In a hydraulic pallet changer, bright 50 mm square steel bars slide in square tubes of 70 mm bore. Four strips, one on each inner wall, must guide a bar without steel touching steel.

- Behind each strip lies a shim, nominally 2 mm and chosen between 1 and 3 mm to suit the tube.
- Total play between bar and strips: 0.4 mm.
- The shortest tube is 240 mm long, and the strips must stay inside it.
- Two 10 mm screw tips, 40 mm either side of the middle, stand 5 mm out of a 2 mm shim, or 6 mm out of a 1 mm one, to hold the strip lengthwise.
- The bar is pushed in from the end during assembly.
- Worst load: a couple of 5.0 kN m between bar and tube, when the ram has closed the slide on its load and stalls. Pushing a loaded pallet to the middle can take nearly as much in motion. Movement is slow, at 50 mm/s for at most 7 s a stroke, and greased.
- Replaceable on site. Six slides per machine, 960 strips a year.

Acetal slides well on bright steel and can be sawn and drilled from flat stock, so 960 a year need no mould.

Thickness follows from the gap: (70 − 50 − 0.4) / 2 less the 2 mm shim leaves 7.8 mm. The stock is faced to that. I make the strip 50 mm wide, as wide as the bar, and 230 mm long, to spread the couple as far as the short tube allows. The couple becomes about 33 kN at each end, with a peak pressure near 12 MPa, which acetal carries at a standstill. At 50 mm/s it would make 0.6 MPa m/s, well over what acetal takes in steady running, and a slide that pushes a loaded pallet to the middle can come near that. But a stroke lasts 7 s at most: at a greased friction of about 0.1 the heat is 0.06 W/mm², which in that time warms the bar's surface by less than 15 °C.

Both ends are bevelled by 20°, so the running face starts nearly 3 mm back and leads the bar in. Two 11 mm holes, 80 mm apart, take the screw tips. These stop 2.8 mm below the running face, or 1.8 mm with a 1 mm shim, so the bar never touches them. Holes of 10 mm would leave the M10 tips practically no room for error in the 80 mm between them, and a thread that bites can lift the strip off its shim. With 11 mm the strip can shift 0.5 mm either way lengthwise, and still stays inside the tube.

The model, in build123d:

```python
"""Wear strip. One of four round a bar; its bevelled ends lead the bar in, and its back, at +x, lies on a shim."""

import math
from collections import namedtuple
from build123d import *

Section = namedtuple("Section", "kind w h wall", defaults=[0])
Cut = namedtuple("Cut", "section length start end", defaults=[0, 0])  # centre-line length, mitres in degrees
Bore = namedtuple("Bore", "at way d depth kind pitch", defaults=["plain", 0])  # plain, sunk, reamed, tapped or blind (tapped)
LEFT = (-1, 0, 0)
UP = (0, 0, 1)
GUIDE = Section("box", 80, 80, 5)
SOLID = Section("rect", 50, 50)  # bright drawn, h11
CLEAR = {10: 11}  # hole that a thread enters without biting
SUNK_HEAD = 17.9  # ISO 10642 M8
DRILL_POINT = 0.3  # height of a 118 degree point, in diameters
LEAD_IN = 0.5
SLIDE_PLAY, WEAR_SCREW, WEAR_SCREWS = 0.4, (10, 12), (-40, 40)
WEAR_SHIM = 2  # cut in 1 to 3 mm, and chosen to suit each tube's bore and to bring two bars that move together in line
WEAR_STRIP = Cut(Section("rect", (GUIDE.w - 2 * GUIDE.wall - SOLID.w - SLIDE_PLAY) / 2 - WEAR_SHIM, SOLID.h), 230, -20, 20)


def at(origin, z_dir=UP, x_dir=None):
    return Location(Plane(origin, x_dir=x_dir, z_dir=z_dir))


WEAR_STRIP_HOLES = [Bore((WEAR_STRIP.section.w / 2, 0, z), LEFT, CLEAR[WEAR_SCREW[0]], WEAR_STRIP.section.w) for z in WEAR_SCREWS]
ON_BASE = (Align.CENTER, Align.CENTER, Align.MIN)


def pilot_depth(bore):
    """How deep the tap drill's full diameter goes in a blind hole."""
    return bore.depth + 3 * bore.pitch


def drill(bores):
    """Cuts the holes into the piece that is being built."""
    for bore in bores:
        with Locations(at(bore.at, bore.way)):
            Cylinder(bore.d / 2, bore.depth, align=ON_BASE, mode=Mode.SUBTRACT)
            if bore.kind == "sunk":
                Cone(SUNK_HEAD / 2, 0, SUNK_HEAD / 2, align=ON_BASE, mode=Mode.SUBTRACT)
            if bore.kind == "reamed":
                for z, turn in ((0, 0), (bore.depth, 180)):
                    with Locations(Pos(0, 0, z) * Rot(turn, 0, 0)):
                        Cone(bore.d / 2 + LEAD_IN, bore.d / 2, LEAD_IN, align=ON_BASE, mode=Mode.SUBTRACT)
            if bore.kind == "blind":
                core = bore.d - bore.pitch
                Cylinder(core / 2, pilot_depth(bore), align=ON_BASE, mode=Mode.SUBTRACT)
                with Locations((0, 0, pilot_depth(bore))):
                    Cone(core / 2, 0, DRILL_POINT * core, align=ON_BASE, mode=Mode.SUBTRACT)


def corner_radius(section):
    return 2 * section.wall


cut = WEAR_STRIP
bores = WEAR_STRIP_HOLES
start_bevel = 0

kind, w, h, wall = cut.section
with BuildPart() as piece:
    with BuildSketch():
        if kind == "box":
            RectangleRounded(w, h, corner_radius(cut.section))
            RectangleRounded(w - 2 * wall, h - 2 * wall, corner_radius(cut.section) - wall, mode=Mode.SUBTRACT)
        else:
            Rectangle(w, h)
    extrude(amount=cut.length / 2 + 2 * w, both=True)
    for z, mitre, bevel, keep in ((-cut.length / 2, cut.start, start_bevel, Keep.TOP), (cut.length / 2, cut.end, 0, Keep.BOTTOM)):
        split(bisect_by=Plane((0, 0, z), z_dir=(-math.tan(math.radians(mitre)), -math.tan(math.radians(bevel)), 1)), keep=keep)
    drill(bores)

result = piece.part
```
